This body spreads a vacuum of 0.4 bar over a carton gripper's sole, a 3 mm sheet of 980 x 360 mm. From the centre, the sole has suction holes every 72 mm, 12 by 4, without the columns at x = ±180. Its M6 screws stand at x = 0, ±216, ±432 with y = ±169, and at (±479, ±70); a 4 mm foam cord seals it. On top, rails take M8 screws at x = ±144, ±280, y = ±95. A hose spigot sits at (−430, 0) with a 44 mm passage, a 52 x 2.4 O-ring and four M6 at 45° on a 76 mm circle. M12 x 1.5 ports go at (186, 0) and (215, −138), M24 x 1.5 at (−345, −110). It must be light. Make 400 a year.

One piece without seams can leak only at its ports and its rim, so the chamber is milled from 25.4 mm 6061 plate, held on a vacuum table, then tapped in jigs. It weighs about 17 kg.

- A pocket 10 mm deep joins all the suction holes and leaves a 15.4 mm roof, enough thread for the ports.
- The M8 threads for the rails are 17 mm deep, more than the roof is thick. Round islands of 30 mm stand in the pocket under them.
- Vacuum pulls the sole inward with 0.04 MPa × 920 × 300 mm = 11 kN. Eight more islands, on the centreline and at (0, ±95), hold the thin sheet up between its holes.
- The rim is 30 mm wide. Its groove for the cord, 2.8 mm deep, lies inside the row of screws, so their holes can't leak.
- The outer edges are broken by 0.5 mm.

CAD program (build123d, mm):

```python
"""Vacuum chamber."""

import math
from types import SimpleNamespace as Size
from build123d import *

LEAD = 1  # lead-in chamfer
EDGE_BREAK = 0.5
FINGER_RIM = 60  # openings with a shorter rim are screw holes
PITCH = {3: 0.5, 4: 0.7, 5: 0.8, 6: 1, 8: 1.25, 10: 1.5, 12: 1.75, 16: 2, 24: 3}
FINE = 1.5  # pitch of the ports' threads
RAIL_Y = 95
RAIL_SCREWS = (-280, -144, 144, 280)
CHAMBER, CHAMBER_RIM, CHAMBER_DEPTH = (980, 360, 25.4), 30, 10
RIM_SCREW = 11
RIM_GROOVE = (22, 4.763, 2.8)
SPIGOT_RING = (52, 2.4)
SPIGOT_GROOVE = (3.175, 1.8)
SUCTION_PITCH = (72, 72)
SPIGOT_X = -430


def polar(radius, angle):
    return radius * math.cos(math.radians(angle)), radius * math.sin(math.radians(angle))


def ring_of(count, circle, start=0):
    return [polar(circle / 2, start + 360 * k / count) for k in range(count)]


def corners(w, h):
    return [(-w / 2, -h / 2), (w / 2, -h / 2), (w / 2, h / 2), (-w / 2, h / 2)]


def upward(x, y, z):
    return Plane((x, y, z), (1, 0, 0), (0, 0, 1))


def downward(x, y, z):
    return Plane((x, y, z), (1, 0, 0), (0, 0, -1))


def shifted(plane, x=0, y=0, z=0, turn=0):
    return Plane(plane.location * Pos(x, y, z) * Rot(0, 0, turn))


def turned(profile, at=Plane.XY, mode=Mode.ADD):
    """Revolves an outline of (radius, z) points about the plane's normal."""
    with BuildSketch(Plane(at.origin, at.x_dir, -at.y_dir)) as half:
        Polygon(*profile, align=None)
    revolve(half.sketch, Axis(at.origin, at.z_dir), mode=mode)


def disc(d, z0, z1, at=Plane.XY, mode=Mode.ADD, bore=0):
    turned([(bore / 2, z0), (d / 2, z0), (d / 2, z1), (bore / 2, z1)], at, mode)


def break_edges(openings=True):
    """Chamfers a flat piece on both sides: its outline, and the openings that take a finger."""
    sides = faces().sort_by(Axis.Z)
    rims = [wire for side in (sides[0], sides[-1]) for wire in (side.wires() if openings else [side.outer_wire()]) if wire.length > FINGER_RIM]
    chamfer([edge for wire in rims for edge in wire.edges()], EDGE_BREAK)


def tapped(name, at, points, d, depth, through=0, pitch=0, sink=0):
    """Tapped holes; through: the wall that the tap drill passes; sink: the chamfer at the mouth of one that stays open."""
    pitch = pitch or PITCH[d]
    return Size(name=name, kind="tap", at=at, points=points, d=d, depth=depth, pitch=pitch, drill=round(d - pitch + 0.01, 1),
                drill_depth=through or depth + 3 * pitch, through=bool(through), sink=sink)


def machine(cuts=(), holes=()):
    """Takes faces, seats and holes out of the part that is being built."""
    for cut in cuts:
        r = cut.d / 2
        if cut.depth:
            turned([(0, -cut.depth), (r, -cut.depth), (r, -LEAD), (r + LEAD + 0.2, 0.2), (0, 0.2)], cut.at, Mode.SUBTRACT)
        else:
            disc(cut.d, 0, cut.above + 1, cut.at, Mode.SUBTRACT)
    tools = []
    for hole in holes:
        r, core, end = hole.d / 2, hole.drill / 2, -hole.drill_depth - hole.through
        wall = [(r, -hole.depth), (core, -hole.depth), (core, end)] if hole.drill_depth > hole.depth else [(r, end)] + [(core, end)] * (core < r)
        mouth = [(r + hole.sink + 1, 1), (r, -hole.sink)] if hole.sink else [(r, 1)]
        with BuildPart(mode=Mode.PRIVATE) as tool:
            turned([(0, 1), *mouth, *wall, (0, end - 0.6 * core)])
        tools += [tool.part.moved(hole.at.location * Pos(x, y)) for x, y in hole.points]
    if tools:
        add(tools, mode=Mode.SUBTRACT)


RAIL_POINTS = [(x, y) for x in RAIL_SCREWS for y in (-RAIL_Y, RAIL_Y)]
POCKET = (CHAMBER[0] - 2 * CHAMBER_RIM, CHAMBER[1] - 2 * CHAMBER_RIM)
ISLAND_D, SUCTION_D = 30, 44
ISLANDS = RAIL_POINTS + [(0, -RAIL_Y), (0, RAIL_Y)] + [(k * SUCTION_PITCH[0], 0) for k in range(-5, 6, 2)]  # they bear the sole against the vacuum, between its orifices
SOLE_POINTS = [(x, side * (CHAMBER[1] / 2 - RIM_SCREW)) for x in (-432, -216, 0, 216, 432) for side in (-1, 1)] + corners(CHAMBER[0] - 2 * RIM_SCREW, 140)
SWITCH_AT, RELIEF_AT, VACUUM_GAUGE_AT = (186, 0), (-345, -110), (215, -138)
RELIEF_PORT = 24
SPIGOT_POINTS = [(SPIGOT_X + x, y) for x, y in ring_of(4, 76, 45)]
CHAMBER_TOP = upward(0, 0, CHAMBER[2])
CHAMBER_HOLES = [tapped("Rail screws", CHAMBER_TOP, RAIL_POINTS, 8, 17), tapped("Spigot screws", CHAMBER_TOP, SPIGOT_POINTS, 6, 9.5),
                 tapped("Sole screws", downward(0, 0, 0), SOLE_POINTS, 6, 16)]
ROOF_T = CHAMBER[2] - CHAMBER_DEPTH
CHAMBER_PORTS = [tapped("Ports", CHAMBER_TOP, points, d, ROOF_T, through=ROOF_T, pitch=FINE) for points, d in (([SWITCH_AT, VACUUM_GAUGE_AT], 12), ([RELIEF_AT], RELIEF_PORT))]


def chamber_outline():
    with BuildSketch() as outline:
        RectangleRounded(*CHAMBER[:2], 10)
    return outline.sketch


def chamber_pocket():
    with BuildSketch() as pocket:
        RectangleRounded(*POCKET, 12)
        with Locations(ISLANDS):
            Circle(ISLAND_D / 2, mode=Mode.SUBTRACT)
    return pocket.sketch


def rim_band(width):
    """A band along the rim's groove."""
    with BuildSketch() as band:
        for grow, mode in ((width, Mode.ADD), (-width, Mode.SUBTRACT)):
            RectangleRounded(*(size - 2 * RIM_GROOVE[0] + grow for size in CHAMBER[:2]), 20 + grow / 2, mode=mode)
    return band.sketch


with BuildPart() as chamber:
    extrude(chamber_outline(), CHAMBER[2])
    break_edges()
    extrude(chamber_pocket(), CHAMBER_DEPTH, mode=Mode.SUBTRACT)
    extrude(rim_band(RIM_GROOVE[1]), RIM_GROOVE[2], mode=Mode.SUBTRACT)
    mouth = shifted(CHAMBER_TOP, SPIGOT_X)
    disc(SUCTION_D, -CHAMBER[2], 0, mouth, Mode.SUBTRACT)
    disc(sum(SPIGOT_RING) + SPIGOT_GROOVE[0], -SPIGOT_GROOVE[1], 0, mouth, Mode.SUBTRACT, sum(SPIGOT_RING) - SPIGOT_GROOVE[0])
    machine(holes=CHAMBER_HOLES + CHAMBER_PORTS)

result = chamber.part
```
